Design the piece that holds one gearmotor on the deck of a pupil-built robot car.

- Datum: gearbox face at y = 0, motor toward +y, deck top at z = 0, shaft at z = 5.
- Motor: brass gearbox plates 12 wide x 10 high to y = 9; can of 12 diameter with flats 10 apart to y = 22.8; cap to 24; rear boss to 25.
- A socket board, 1 thick, stands at y = 25 to 26, sticks out at both sides and reaches z = 9.8. Its top edge has a notch 1.7 wide and 1.4 deep at x = 0. The plug's force must not reach the motor's tags.
- The deck starts at y = 8.3 and may be drilled freely.
- The wheel surrounds everything up to y = 6.8: stay within 13 of the shaft there. Its boss, 6.2 across, ends at y = −1.
- Stall torque 0.12 N m.
- Built with a screwdriver, indoors; 40,000 a year.

Forty thousand a year pays for a mould, so this is one ABS tunnel set over the motor. Its feet stand on the deck, so tightening the screws doesn't bend it. Four ribs in the upper corners are crushed 0.1 by the can; they centre it and press it down.

The front rib pair and a lip trap the gearbox plates lengthwise. The lip ends 0.5 above the wheel's boss. At the rear, a hook and a 1.5 wide key hold the socket board. The side walls stop at y = 24.9 to let it pass.

The ears sit at y = 14, wholly on the deck and 3.7 behind the wheel. Two M2 screws stand 19.2 apart. The stall torque tips the gearbox on one lower edge, and the screw on the far side, 15.6 from that edge, takes about 0.12 / 0.0156 = 7.7 N. Hexagon pockets, 4.1 across flats, hold the lock nuts, so no spanner is needed.

Both ends and the walls' rear edges lean 3 degrees. The mould's halves can then shut on each other there and form lip and hook without slides.

The model, in build123d:

```python
"""Motor bracket."""

import math
from build123d import *
from build123d.topology import topo_explore_connected_faces

UP = (Align.CENTER, Align.CENTER, Align.MIN)
SIDES = (-1, 1)  # left, right
DRAFT = 1
SHUT_OFF = 3  # lean of the faces beside which a mould's halves shut on each other
SHUT_SLOPE = math.tan(math.radians(SHUT_OFF))
M2_HOLE = 2.2
LOCK_NUT_M2 = (2, 4, 1.6, 0.6)
HUB_BOSS_R = 3.1
CRUSH = 0.1
MOTOR_W, MOTOR_H, GEARBOX_L, CAN_L, CAP_L, REAR_BOSS = 12, 10, 9, 13.8, 1.2, 1
MOTOR_L = GEARBOX_L + CAN_L + CAP_L
TAG_BOARD_T = 1
TAG_NOTCH, TAG_PLAY = (1.7, 1.4), 0.1  # a notch in each long edge for the bracket's key, and the board's play in the bracket
CLAMP_WALL, CLAMP_LIP, TUNNEL_H = 1.4, 1.2, MOTOR_H + 0.15
CLAMP_WALL_L = MOTOR_L + REAR_BOSS - TAG_PLAY
CLAMP_L = MOTOR_L + REAR_BOSS + TAG_BOARD_T + TAG_PLAY + CLAMP_LIP
CLAMP_MID = (CLAMP_L - CLAMP_LIP) / 2
CRADLE_Y, CRADLE_T, CRADLE_ANGLE = (GEARBOX_L + 0.6, 19), 1, 40  # the ribs push straight through the corners, so roof and walls aren't bent
CLAMP_EAR_X, CLAMP_EAR_Y, CLAMP_EAR_R, CLAMP_EAR_H, NUT_SEAT = 9.6, 14, 3.5, 9, 7  # ears with a hexagon pocket for each nut


def inside_corners(part, low, high=None):
    """The hollow edges that lie at one height, or between two."""
    edges = part.edges().filter_by_position(Axis.Z, low - 0.01, (low if high is None else high) + 0.01)
    return [edge for edge in edges if len(topo_explore_connected_faces(edge)) == 2 and edge.is_interior]


def motor_tunnel():
    """The room under the motor bracket, open to both sides where the socket board passes: y runs from the gearbox's face toward the motor's tags."""
    half = MOTOR_W / 2 + 0.1
    with BuildPart() as tunnel:
        with BuildSketch(Plane.XZ.offset(CLAMP_LIP + 1)) as section:
            Polygon((-half - 0.1, 0), (half + 0.1, 0), (half, TUNNEL_H), (-half, TUNNEL_H), align=None)
            fillet(section.vertices().group_by(Axis.Y)[-1], 0.6)
        extrude(amount=-CLAMP_L - CLAMP_LIP - 2)
        with BuildSketch(Plane.YZ):
            Polygon((CLAMP_WALL_L - TUNNEL_H * SHUT_SLOPE, 0), (CLAMP_L + 1, 0), (CLAMP_L + 1, TUNNEL_H), (CLAMP_WALL_L, TUNNEL_H), align=None)
        extrude(amount=MOTOR_W, both=True)
    return tunnel.part


def motor_bracket_length():
    """The room between the motor bracket's two ends, which lean out toward its feet."""
    with BuildPart() as length:
        with BuildSketch(Plane.YZ):
            with Locations((CLAMP_MID, 0)):
                Trapezoid(CLAMP_L + CLAMP_LIP + 2 * TUNNEL_H * SHUT_SLOPE, 2 * TUNNEL_H, 90 - SHUT_OFF, align=(Align.CENTER, Align.MIN))
        extrude(amount=2 * MOTOR_W, both=True)
    return length.part


def motor_bracket_block():
    with BuildPart() as block:
        with BuildSketch():
            with Locations((0, CLAMP_MID)):
                Rectangle(MOTOR_W + 2 * CLAMP_WALL + 0.3, CLAMP_L + CLAMP_LIP + 1.5)
        extrude(amount=TUNNEL_H + CLAMP_WALL, taper=0.6)
        fillet(block.edges().group_by(Axis.Z)[-1].filter_by(Axis.Y), 1)
        with BuildSketch():
            with Locations((0, CLAMP_EAR_Y)):
                SlotCenterToCenter(2 * CLAMP_EAR_X, 2 * CLAMP_EAR_R)
        extrude(amount=CLAMP_EAR_H, taper=DRAFT)
        fillet(inside_corners(block.part, 0, CLAMP_EAR_H - 1), 0.7)
    return block.part


def cradle_ribs():
    """Round-edged ribs across both upper corners of the tunnel, drawn before the can crushes them; the first pair also stops the gearbox's back plate."""
    with BuildPart() as ribs:
        for side in SIDES:
            out = Vector(side * math.cos(math.radians(CRADLE_ANGLE)), 0, math.sin(math.radians(CRADLE_ANGLE)))
            for y in CRADLE_Y:
                with BuildSketch(Plane(Vector(0, y, MOTOR_H / 2) + out * (MOTOR_W / 2 - CRUSH), out, out.cross(Vector(0, 1, 0)))):
                    SlotOverall(5, CRADLE_T, align=(Align.MIN, Align.CENTER))
                extrude(amount=5, both=True)
        Box(MOTOR_W + CLAMP_WALL, 2 * CLAMP_L, TUNNEL_H + CLAMP_WALL / 4, align=UP, mode=Mode.INTERSECT)
    return ribs.part


ears = [(side * CLAMP_EAR_X, CLAMP_EAR_Y) for side in SIDES]
hook = CLAMP_L - CLAMP_LIP
with BuildPart() as bracket:
    add(motor_bracket_block())
    add(motor_tunnel(), mode=Mode.SUBTRACT)
    add(cradle_ribs())
    with BuildSketch(Plane.XY.offset(TUNNEL_H + 0.1)):  # lip in front of the gearbox, 0.5 clear of the hub's boss
        with Locations((0, -0.1)):
            Rectangle(MOTOR_W + 0.6, 2 * CLAMP_LIP, align=(Align.CENTER, Align.MAX))
    extrude(amount=MOTOR_H / 2 + HUB_BOSS_R + 0.5 - TUNNEL_H - 0.1)
    with BuildSketch(Plane.XY.offset(TUNNEL_H)):  # hook behind the socket board
        with Locations((0, hook)):
            Rectangle(MOTOR_W - 1, 2 * CLAMP_LIP, align=(Align.CENTER, Align.MIN))
    extrude(amount=-2.8)
    chamfer(bracket.edges().filter_by(Axis.X).filter_by_position(Axis.Y, hook - 0.01, hook + 0.01).sort_by(Axis.Z)[0], 0.4)
    with BuildSketch(Plane.XZ.offset(-hook)) as key:  # key in the board's notch: it takes the plug's push and pull off the motor's tags
        with Locations((0, TUNNEL_H)):
            Rectangle(TAG_NOTCH[0] - 2 * TAG_PLAY, TAG_NOTCH[1] + 0.2, align=(Align.CENTER, Align.MAX))
        chamfer(key.vertices().group_by(Axis.Y)[0], 0.3)
    extrude(amount=hook - MOTOR_L - 0.3)
    add(motor_bracket_length(), mode=Mode.INTERSECT)
    with BuildSketch(Plane.XY.offset(NUT_SEAT)):  # pockets for ISO 10511 M2 nuts
        with Locations(*ears):
            RegularPolygon(LOCK_NUT_M2[1] / 2 + 0.05, 6, major_radius=False, rotation=30)
    extrude(amount=CLAMP_EAR_H - NUT_SEAT, taper=-DRAFT, mode=Mode.SUBTRACT)
    with Locations(*[(x, y, NUT_SEAT) for x, y in ears]):
        Hole(M2_HOLE / 2, NUT_SEAT)

result = bracket.part
```
